A robot keeps its position count on a battery that must be changed from outside. Design the lid that closes the battery's opening in a flat, upright 3 mm steel panel and carries the 110 g battery (104 × 38 × 19 mm) on its inner side. Measured from the opening's centre, the opening is 116 mm wide and 48 mm high, and threaded M4 posts stand behind the panel at ±38 mm across and ±33 mm up and down. The posts carry a circuit board, and only the lid's screws, through 4.5 mm holes in the panel, hold them to it. The battery's lead is plugged into the back of this board, out of reach through the opening. A guard over the buttons above begins 45 mm over the centre. Scale and splashes of graphite in water reach the panel. The yearly need is 120.

With only a 110 g battery to carry, a flat plate is enough: 2 mm S235, laser cut and powder coated, with no bends.

The main field is 132 × 60 mm, so it overlaps the opening by 8 mm at the ends and 6 mm along the long edges. The screws lie 33 mm from the centre, just outside that field. Four small ears therefore reach out to 39 mm and carry 4.5 mm holes, leaving 6 mm to the guard above. The ears taper from 22 to 10 mm, with rounded corners.

The inner face stays plain, so the battery can be stuck to it and comes out with the lid. There is no gasket groove, but a flat gasket: through a bare joint, only 6 mm deep along the long edges, water creeps in and carries graphite, which conducts, to the battery and the board. The gasket is of 2 mm closed-cell EPDM foam, stuck to the lid, with the lid's outline and the 116 × 48 mm opening. In each of its four screw holes sits a 1 mm steel shim ring, 8 mm across, so the screws press the foam to 1 mm and can't crush it. That leaves the M4 × 12 screws 6 mm of thread in the posts. The gasket is there for splashes; it isn't made to stop a jet.

To change the battery from outside, the lid needs two things of its neighbours. Where only the lid's four screws hold the posts, taking them out also frees the posts, and the board drops behind the panel. The panel's designer is therefore asked for four steel posts, M4 and 35 mm long, at the same points and welded all round to the panel's back. They and the board then stay in place when the lid comes off, and water that gets past a screw's head finds no gap between post and panel.

The wiring's designer is asked for a plug and socket in the battery's lead, at most 15 mm thick, to lie in the 20 mm between battery and board. On the board's side they need 150 mm of lead: some 95 mm run round the board's edge to the panel's face, and the other 55 mm let them be drawn out through the opening. The plug on the board's back then stays in. Without both changes the battery can't be changed from outside. The model below draws only the lid, 1 mm off the panel, where the pressed gasket holds it.

The part in build123d (millimetres):

```python
"""Battery lid. The opening's centre lies at x = 260, z = 427, on the panel's outer face at y = 148; z points up and y outward. The lid lies 1 mm off that face, on its gasket."""

import math
from typing import NamedTuple
from build123d import *

DRILL_POINT, JIG_POINT = 140, 118
PITCH = {3: 0.5, 4: 0.7, 5: 0.8, 6: 1, 8: 1.25, 10: 1.5, 12: 1.75, 16: 2, 20: 2.5, 24: 3}
CLEAR = {3: 3.4, 4: 4.5, 5: 5.5, 6: 6.6, 8: 9, 10: 11, 12: 13.5, 16: 17.5, 20: 22}
SINK = {4: 8, 5: 10, 6: 11, 8: 15, 10: 18, 12: 20, 16: 26}


def grid(us, vs):
    return [(u, v) for u in us for v in vs]


class Facing(NamedTuple):
    """A face square to an axis: the way it looks, and where it lies. Points on it are (x, y), (x, z) or (y, z)."""
    way: str
    at: float

    @property
    def out(self):
        return Vector(*(float(self.way[0] + "1") * (axis == self.way[1]) for axis in "XYZ"))

    @property
    def plane(self):
        return {"X": Plane.YZ.offset(self.at), "Y": Plane.XZ.offset(-self.at), "Z": Plane.XY.offset(self.at)}[self.way[1]]

    def sunk(self, depth):
        return Facing(self.way, self.at - depth * float(self.way[0] + "1"))

    def spot(self, point=(0, 0)):
        return Location(Plane(self.plane.from_local_coords(point), self.plane.x_dir, self.out))

    def spots(self, points):
        return [self.spot(p) for p in points]


class Screws(NamedTuple):
    """A set of screws: the side that their heads bear on, where, their size, and the metal that they clamp."""
    side: Facing
    points: list
    size: int
    length: int
    grip: float
    standard: str = "ISO4762"

    @property
    def places(self):
        return self.side.spots(self.points)

    @property
    def reach(self):
        return math.ceil(self.length - self.grip + 2 * PITCH[self.size])

    def holes(self):
        return [disc(CLEAR[self.size], p) for p in self.points]

    def clearance(self, sink=0, through=None):
        """Their holes in the piece that they clamp, counterbored by sink."""
        if sink:
            spotfaced(self.side.sunk(-sink), self.points, SINK[self.size], sink)
        drilled(self.side, self.points, CLEAR[self.size], (through or self.grip) + 0.5)

    def clearance_from_seat(self):
        seat = self.side.sunk(self.grip)
        drilled(Facing({"+": "-", "-": "+"}[seat.way[0]] + seat.way[1], seat.at), self.points, CLEAR[self.size], self.grip + 0.5)

    def notches(self, corners, depth):
        """Room for their heads, open toward the rim of a cover with these corners."""
        rim = outline(*corners).outer_wire()
        ends = [2 * rim.closest_points(Vertex(*p, 0))[0] - Vector(*p) for p in self.points]
        pocket(self.side.sunk(-depth), [slot(p, (end.X, end.Y), SINK[self.size] + 2) for p, end in zip(self.points, ends)], depth)

    def threads(self):
        tapped(self.side.sunk(self.grip), self.points, self.size, self.reach)

    def sockets(self):
        """Their tapped holes in a bought piece."""
        return [at * sleeve(0, self.size, -self.reach, 0) for at in self.side.sunk(self.grip).spots(self.points)]

    def bores(self):
        """Their holes through a bought piece."""
        return [at * sleeve(0, CLEAR[self.size], -self.grip, 0) for at in self.places]


SERVICE_Y, SERVICE_T = 145, 3
SERVICE_FACE = SERVICE_Y + SERVICE_T
BATTERY_LID = (194, 326, 397, 457)
BATTERY_LID_T = 2
BATTERY_GASKET_T = 1  # foam of 2, pressed down to the shim rings round the screws; neither is drawn
BATTERY_SEAT = SERVICE_FACE + BATTERY_GASKET_T
BATTERY_SCREWS = Screws(Facing("+Y", BATTERY_SEAT + BATTERY_LID_T), grid((222, 298), (394, 460)), 4, 12, SERVICE_T + BATTERY_GASKET_T + BATTERY_LID_T, "ISO7380")
FEATURES = []  # what is cut into each piece, in order, for its programs


def note(kind, **sizes):
    FEATURES.append(dict(kind=kind, **sizes))


def outline(*corners, r=0):
    """A closed sketch through corners (u, v) or (u, v, radius). A radius that has no room is made smaller."""
    if sum(a[0] * b[1] - a[1] * b[0] for a, b in zip(corners, corners[1:] + corners[:1])) < 0:
        corners = corners[::-1]
    points, count = [Vector(*c[:2]) for c in corners], len(corners)
    runs = [points[(k + 1) % count] - points[k] for k in range(count)]
    turns = [math.radians(abs(runs[k - 1].get_angle(runs[k]))) for k in range(count)]
    backs = [(c[2] if len(c) > 2 else r) * math.tan(turn / 2) for c, turn in zip(corners, turns)]
    rooms = [min(1, (run.length - 0.2) / (backs[k] + backs[(k + 1) % count] + 1e-9)) for k, run in enumerate(runs)]
    bends = []
    for k, point in enumerate(points):
        back, into, away = backs[k] * max(0, min(rooms[k - 1], rooms[k])), runs[k - 1].normalized(), runs[k].normalized()
        bends.append([point - into * back, point + (away - into).normalized() * back * math.tan(turns[k] / 4), point + away * back] if back > 1e-3 else [point])
    edges = []
    for bend, after in zip(bends, bends[1:] + bends[:1]):
        edges += [Edge.make_three_point_arc(*bend)] if len(bend) > 1 else []
        edges.append(Edge.make_line(bend[-1], after[0]))
    return Face(Wire(edges))


def disc(d, centre=(0, 0)):
    return Face(Wire.make_circle(d / 2, Plane((*centre, 0))))


def slot(start, end, width):
    way = (Vector(*end) - Vector(*start)).normalized() * (width / 2)
    a, b, side = Vector(*start), Vector(*end), Vector(-way.Y, way.X)
    return Face(Wire([Edge.make_line(a - side, b - side), Edge.make_three_point_arc(b - side, b + way, b + side), Edge.make_line(b + side, a + side), Edge.make_three_point_arc(a + side, a - way, a - side)]))


def pierced(shape, *openings):
    return Face(shape.outer_wire(), shape.inner_wires() + [o.outer_wire() for o in openings])


def prism(side, shape, height, taper=0):
    """The sketch, drawn out of that side (into it, if the height is negative)."""
    laid = side.plane * shape
    if taper:
        far = side.sunk(-height).plane * Face(shape.outer_wire().offset_2d(-abs(height) * math.tan(math.radians(taper)), Kind.INTERSECTION))
        return Solid.make_loft([laid.outer_wire(), far.outer_wire()], ruled=True)
    return Solid.extrude(laid, side.out * height)


def spun(*profile, r=0):
    """The profile (radius, z), revolved about Z."""
    return Solid.revolve(Plane.XZ * outline(*profile, r=r), 360, Axis.Z)


def sleeve(bore_d, d, z0, z1):
    return spun((bore_d / 2, z0), (d / 2, z0), (d / 2, z1), (bore_d / 2, z1))


def remove(solids):
    add(solids, mode=Mode.SUBTRACT)


def pocket(side, shapes, depth, tool=None):
    remove([prism(side, shape, -depth) for shape in shapes])
    note("pocket", side=side, shapes=shapes, depth=depth, tool=tool)


def drill_point(side, d, depth):
    return [(d / 2, -depth), (0, -depth - d / 2 / math.tan(math.radians((DRILL_POINT if side.way else JIG_POINT) / 2)))]


def drilled(side, points, d, depth, reamed=False):
    tool = spun((0, 0), (d / 2, 0), *([(d / 2, -depth), (d / 2 - 0.1, -depth), *drill_point(side, d - 0.2, depth + 2)] if reamed else drill_point(side, d, depth)))
    remove([at * tool for at in side.spots(points)])
    note("drill", side=side, points=points, d=d, depth=depth, reamed=reamed)


def spotfaced(side, points, d, depth):
    remove([at * sleeve(0, d, -depth, 0) for at in side.spots(points)])
    note("spotface", side=side, points=points, d=d, depth=depth)


def tapped(side, points, size, depth, pitch=None):
    step = pitch or PITCH[size]
    core = round((size - step) * 20) / 20
    tool = spun((0, 0), (size / 2, 0), (size / 2, -depth), (core / 2, -depth), *drill_point(side, core, depth + 2 * step))
    remove([at * tool for at in side.spots(points)])
    note("tap", side=side, points=points, size=size, depth=depth, pitch=step, core=core)


class Leaf(NamedTuple):
    """A flat of a sheet piece: the side that it is drawn on, where it lies in the piece and in the blank, and its outline there."""
    side: Facing
    bent: Location
    flat: Location
    shape: Face
    t: float


def laid_flat(place, side, shape):
    local = place.inverse() * (side.plane * shape)
    return Pos(0, 0, -local.center().Z) * local


def sheet(side, shape, t):
    """The flat that stays on the brake's table, drawn out of that side."""
    extrude(side.plane * shape, t, dir=side.out)
    leaf = Leaf(side, side.spot(), Location(), laid_flat(side.spot(), side, shape), t)
    note("sheet", leaf=leaf)
    return leaf


x0, x1, z0, z1 = BATTERY_LID
ears = lambda z, s, xs: [corner for x in xs for corner in ((x - 11 * s, z, 2), (x - 5 * s, z - 9 * s, 4), (x + 5 * s, z - 9 * s, 4), (x + 11 * s, z, 2))]
xs = sorted({x for x, _ in BATTERY_SCREWS.points})
with BuildPart() as lid:
    sheet(Facing("+Y", BATTERY_SEAT), pierced(outline((x0, z0, 3), *ears(z0, 1, xs), (x1, z0, 3), (x1, z1, 3), *ears(z1, -1, xs[::-1]), (x0, z1, 3)), *BATTERY_SCREWS.holes()), BATTERY_LID_T)

result = lid.part
```
